In a palletizing robot, this link joins a crank on the turret to the tail of the upper arm, and so moves the elbow.

- Its two pivots are parallel, 945 mm apart.
- Each pivot has two 32008 taper roller bearings (40 x 68 x 19 mm), back to back. A 50 x 68 x 8 mm seal sits outside each, 2 mm away.
- A loose spacer, 57 mm across, lies between the inner rings and must stay roughly centred until the pin is in.
- Each end works in a fork with 70 mm between its ears and 52 mm clear from the pin to the fork's floor.
- It pushes and pulls with up to 35 kN, in every cycle.
- Carton dust, 5 to 45 °C.
- 300 a year.

The load is along the rod, so a straight bar with an eye at each end does the job. I cast it whole in ductile iron: at 300 a year a sand pattern pays, and no weld sits beside a bearing.

The middle is 44 x 46 mm, about 1,700 mm². At 35 kN it sees 21 MPa. Even a plain 44 mm round of this length would buckle only at about 340 kN.

The eyes are 64 mm wide, which leaves 3 mm to each ear, and 92 mm across, with about 11 mm of iron round the bearings. Each seat is 29 mm deep for bearing, gap and seal, and 0.04 mm tight. A shoulder 6 mm wide with a 60 mm bore remains between the seats; it locates the outer rings and centres the spacer.

The eyes are cored to 54 mm to save boring. Two 6.6 mm holes, 78 mm from the pivots, hold the rod on the mill.

CAD program (CadQuery, mm):

```python
"""Drive rod."""

import math
import cadquery as cq

LOWER_ARM = 945
STOCK = 3  # on the machined faces of castings
DRAFT = 2
LEAN = math.tan(math.radians(DRAFT))
LEAD_IN = 1
GRIP = 0.04
CLAMP_HOLE = 6.6
BEARING_OD, BEARING_WIDTH, BEARING_SHOULDER, BEARING_SEAL = 68, 19, 60, 8  # 32008
SEAL_GAP = 2
ROD_EYE_R, ROD_EYE = 46, 32  # radius and half width
DRIVE_ROD_ROWS = ((8, -36, 36, -28, 28, 3, 0), (70, -26, 26, -25, 25, 3, 0), (170, -22, 22, -23, 23, 2.6, 0), (LOWER_ARM - 170, -22, 22, -23, 23, 2.6, 0),
                  (LOWER_ARM - 70, -26, 26, -25, 25, 3, 0), (LOWER_ARM - 8, -36, 36, -28, 28, 3, 0))
ROD_CLAMPS = 78  # from each eye: holes that hold a rod on the mill


def turned(corners):
    """A round piece from its half section (radius, z)."""
    return cq.Workplane("XZ").polyline(corners).close().revolve(360, (0, 0, 0), (0, 1, 0))


def section(x, y0, y1, z0, z1, power, mid, slope):
    """A link's outline across x: a superellipse whose halves lean in from the parting at mid."""
    y, half, edges = (y0 + y1) / 2, (y1 - y0) / 2, []
    for high in (z1 - mid, z0 - mid):
        lean = min(slope * abs(high), 0.6 * half)
        turns = [k * math.pi / 400 for k in range(401)]
        rise = [abs(math.sin(t)) ** (2 / power) if 0 < k < 400 else 0 for k, t in enumerate(turns)]
        fine = [cq.Vector(x, y + (half - lean * r) * math.copysign(abs(math.cos(t)) ** (2 / power), math.cos(t)), mid + high * r) for t, r in zip(turns, rise)]
        run = [0]
        for a, b in zip(fine, fine[1:]):
            run.append(run[-1] + (b - a).Length)
        points = [fine[0]]
        for k in range(1, 12):
            s = run[-1] * k / 12
            i = max(j for j, r in enumerate(run) if r <= s)
            points.append(fine[i] + (fine[i + 1] - fine[i]) * ((s - run[i]) / (run[i + 1] - run[i])))
        points.append(fine[-1])
        ways = [cq.Vector(0, -lean, way * high).normalized() * (run[-1] / 12) for way in (1, -1)]
        edges.append(cq.Edge.makeSpline(points, tangents=ways, parameters=list(range(13)), scale=False))
    return cq.Wire.assembleEdges(edges)


def even(rows, count):
    """Rows at even steps, on curves that pass through the given ones and never overshoot them."""
    steps = [b[0] - a[0] for a, b in zip(rows, rows[1:])]
    rates = [[(v - u) / h for u, v in zip(a, b)] for a, b, h in zip(rows, rows[1:], steps)]
    slopes = [rates[0], *([2 * p * q / (p + q) if p * q > 0 else 0 for p, q in zip(a, b)] for a, b in zip(rates, rates[1:])), rates[-1]]
    for i in range(count):
        s, k = i * sum(steps) / (count - 1), 0
        while k < len(steps) - 1 and s > steps[k]:
            s, k = s - steps[k], k + 1
        t, h = s / steps[k], steps[k]
        yield [(1 + 2 * t) * (1 - t) ** 2 * a + t * (1 - t) ** 2 * h * p + t * t * (3 - 2 * t) * b + t * t * (t - 1) * h * q
               for a, b, p, q in zip(rows[k], rows[k + 1], slopes[k], slopes[k + 1])]


def body(rows):
    """A smooth solid along x through rows (x, y0, y1, z0, z1, fullness, parting)."""
    count = min(max(round((rows[-1][0] - rows[0][0]) / 45), 8), 30)
    return cq.Workplane(obj=cq.Solid.makeLoft([section(*row, LEAN) for row in even(rows, count)]))


def drum():
    """A cast eye with rounded rims and draft away from the parting, faced to its width."""
    high = ROD_EYE + STOCK
    rim = ROD_EYE_R - high * LEAN
    cast = turned([(0, -high), (rim, -high), (ROD_EYE_R, 0), (rim, high), (0, high)]).faces("|Z").edges().fillet(6)
    return cast.intersect(cq.Workplane("XY").cylinder(2 * ROD_EYE, ROD_EYE_R + 1))


def eye_room():
    """The room for two taper roller bearings, back to back on a shoulder."""
    r = (BEARING_OD - GRIP) / 2
    shoulder = ROD_EYE - (BEARING_WIDTH + SEAL_GAP + BEARING_SEAL)
    upper = [(BEARING_SHOULDER / 2, shoulder), (r, shoulder), (r, ROD_EYE - LEAD_IN), (r + LEAD_IN, ROD_EYE), (0, ROD_EYE)]
    lower = [(x, -z) for x, z in reversed(upper)]
    return turned(lower + upper)


length = LOWER_ARM
eye, room = drum(), eye_room()

clamps = (
    cq.Workplane("XY")
    .pushPoints([(ROD_CLAMPS, 0), (length - ROD_CLAMPS, 0)])
    .circle(CLAMP_HOLE / 2)
    .extrude(ROD_EYE, both=True)
)

result = (
    body(DRIVE_ROD_ROWS)
    .union(eye)
    .union(eye.translate((length, 0, 0)))
    .cut(clamps)
    .cut(room)
    .cut(room.translate((length, 0, 0)))
)
```
